Both driving cams of a walking toy and the gear between them sit on this shaft. From its middle, plastic bearing notches 2.75 mm wide hold it at 4.5 to 6.3 and 19.7 to 21.5 mm on each side; the cams' outer faces are at 33 mm, and a plastic gear with a hub 8.6 mm long and 6.5 mm across must be pressed on at the centre from one end. The cams have to stop at their depth by themselves and point either opposite ways or the same way. The shaft passes 15 mN m at stall, and a 10 N sideways knock on a cam, 21 mm from the axis, bends it; make 100,000 a year for indoor use.

If the gear's seat had the diameter of the ends, its bore would be scraped by their knurls on the way in. I make the seat 3.5 mm across and 6 mm long and the rest 2.5 mm, so the gear slides freely to the middle and only then bites.

At 2.5 mm the shaft runs in the notches with 0.25 mm of play. The knock gives 10 x 21 = 210 N mm: 137 MPa on the full section and at most 190 at the flats, which steel carries.

Two flats, 1.8 mm apart and 4 mm long, are formed at each end. They let a cam go on in two positions half a turn apart, and their inner ends stop it at its depth.

At this volume cold heading suits it: both ends are reduced from 3.5 mm wire, the flats are pressed and trimmed, and the seats knurled. Nickel plating keeps rust off. The 0.3 mm chamfers guide the cams on.

The model, in build123d:

```python
"""Axle, drawn plain. Knurls that stand 0.2 over the drawn diameter go on the gear's seat and behind the flats, which face x."""

from build123d import *

LEAD_IN = 0.3
GEAR_SEAT_D = 3.5
GEAR_SEAT_L = 6
AXLE_D, AXLE_L = 2.5, 66
AXLE_FLATS, AXLE_FLATS_L = 1.8, 4  # two flats at each end clock the cams, and end in their stop
AXLE_PROFILE = [(0, -AXLE_L / 2), (AXLE_D / 2 - LEAD_IN, -AXLE_L / 2), (AXLE_D / 2, LEAD_IN - AXLE_L / 2),
                (AXLE_D / 2, (AXLE_D - GEAR_SEAT_D - GEAR_SEAT_L) / 2), (GEAR_SEAT_D / 2, -GEAR_SEAT_L / 2)]
AXLE_PROFILE += [(r, -z) for r, z in reversed(AXLE_PROFILE)]


def turned(points, mode=Mode.ADD):
    """A polygon of (radius, z), revolved about z."""
    with BuildSketch(Plane.XZ, mode=Mode.PRIVATE) as profile:
        Polygon(*points, align=None)
    revolve(profile.sketch, Axis.Z, mode=mode)


with BuildPart() as axle:
    turned(AXLE_PROFILE)
    with GridLocations(AXLE_FLATS + AXLE_D, 0, 2, 1):
        with Locations(*[(0, 0, side * (AXLE_L - AXLE_FLATS_L) / 2) for side in (-1, 1)]):
            Box(AXLE_D, AXLE_D, AXLE_FLATS_L, mode=Mode.SUBTRACT)

result = axle.part
```
